This housing encloses the gear motor of a subsea arm's main actuator and carries its thrust, 15 kN and 18 at peak; 12 a year. Distances run from the end where the tail screws in, with an M72 × 1.5 plug and an O-ring on a 73 mm land. The motor lies from 20 to 140 mm, 52 mm thick up to 76 and 62 beyond. Its thrust housing is 68 mm in diameter, with a 74 mm flange whose rear face lies at 194. At 208 comes the next tube's 100 mm collar, with eight M6 screws on an 88 mm circle and a 74 mm spigot. An M10 × 1 hose fitting must leave at 135° to the swing plane and a bleed plug at 45°. The tail has a hole for a 3.5 mm dog point at 14.5 mm, also at 45°. Oil inside, sea outside.

Thick 6061-T6 tube, bored from both ends and anodised, gives a sealed wall and a load path in one piece. It is 85 mm outside and swells to 100 mm over the last 40 mm, where eight M6 threads need the metal. A 45° cone joins the two.

A pushing load goes from the thrust housing's flange into the step at 194 mm, where the bore widens from 68 to 74. A pulling load runs through the collar screws, 2.25 kN each at peak, to the tail's thread. Its weakest section is the thread's relief: 18 kN on 1,560 mm² is 12 MPa.

The hose port is at 34 mm, beside the thin part of the motor, where the wires have room. Ports must point the right way once the thread is tight, so they are drilled with a matched plug screwed home. An M5 hole at 14.5 mm takes the screw that then pins the joint. It breaks through on the oil side of the tail's O-ring, which sits 4 mm in, so the screw must go in with thread sealant. Both ports have 16 mm spot faces for their seals.

CAD program (CadQuery, mm):

```python
"""Shoulder motor tube. z runs from the actuator's tail pin, so the end where the tail screws in, the brief's zero, is at z = 40.
The hose port is drawn on +x, which stands at 135 degrees to the swing plane when the tube is fitted."""

import cadquery as cq

EDGE = 0.5  # lead-in chamfers
PORT, PORT_SPOT = 10, 16  # hose ports M10 x 1 and their spot faces
PIN_KEEPER_D = 5
HOUSING_FLANGE = 6
SPIGOT = 8
HOUSING_SEAT = 100
PORT_ANGLE, BLEED_ANGLE, COLLAR_SCREWS = 135, 45, 8  # the ports, round from the plane in which the actuator swings
TAIL_LOCK = 14.5  # tail and motor tube have timed threads, and come tight with the ports at their angles; this far from the tube's tail end a dog point pins them there

# Shoulder ram: diameters, then heights
tube_d, inside, thread, seat, collar, circle = 85, 68, 72, 74, 100, 88
bolt, bolt_pitch = 6, 1
tail, port, collar_at, seam = 40, 74, 208, 248

step = (collar - tube_d) / 2
shoulder = seam - SPIGOT - HOUSING_FLANGE
bore_floor = seam - HOUSING_SEAT

# Half section, up the outside and back down the bore
profile = [
    (tube_d / 2 - EDGE, tail),
    (tube_d / 2, tail + EDGE),
    (tube_d / 2, collar_at - step),
    (collar / 2, collar_at),
    (collar / 2, seam - EDGE),
    (collar / 2 - EDGE, seam),
    # housing seat
    (seat / 2 + EDGE, seam),
    (seat / 2, seam - EDGE),
    (seat / 2, shoulder),
    (inside / 2 + EDGE, shoulder),
    (inside / 2, shoulder - EDGE),
    (inside / 2, bore_floor),
    (inside / 2 + 0.25, bore_floor),
    # thread for the tail, with its runout groove and entry
    (inside / 2 + 0.25, tail + 23),
    (thread / 2 + 0.2, tail + 23),
    (thread / 2 + 0.2, tail + 20),
    (thread / 2, tail + 20),
    (thread / 2, tail + 8.2),
    (thread / 2 + 0.2, tail + 8),
    (thread / 2 + 0.5, tail + 8),
    (thread / 2 + 0.5, tail + EDGE),
    (thread / 2 + 0.5 + EDGE, tail),
]
tube = cq.Workplane("XZ").polyline(profile).close().revolve(360, (0, 0, 0), (0, 1, 0))

# Collar screws: the thread, and its core hole three pitches deeper
for diameter, depth in ((bolt, 14), (bolt - bolt_pitch, 14 + 3 * bolt_pitch)):
    tube = (
        tube.faces(">Z").workplane(origin=(0, 0, seam))
        .polarArray(circle / 2, 22.5, 360, COLLAR_SCREWS)
        .hole(diameter, depth)
    )

# Hose port and bleed port
port_side = cq.Workplane("YZ", origin=(tube_d / 2, 0, port))
port_hole = (
    port_side.circle(PORT / 2).extrude(-((tube_d - inside) / 2 + 2))
    .union(port_side.circle(PORT_SPOT / 2).extrude(-1.2))
)
bleed_hole = port_hole.rotate((0, 0, 0), (0, 0, 1), BLEED_ANGLE - PORT_ANGLE)

# Tail lock, in line with the bleed port
lock_hole = (
    cq.Workplane("YZ", origin=(tube_d / 2, 0, tail + TAIL_LOCK))
    .circle(PIN_KEEPER_D / 2)
    .extrude(-((tube_d - thread) / 2 + 1))
    .rotate((0, 0, 0), (0, 0, 1), BLEED_ANGLE - PORT_ANGLE)
)

result = tube.cut(port_hole).cut(bleed_hole).cut(lock_hole)
```
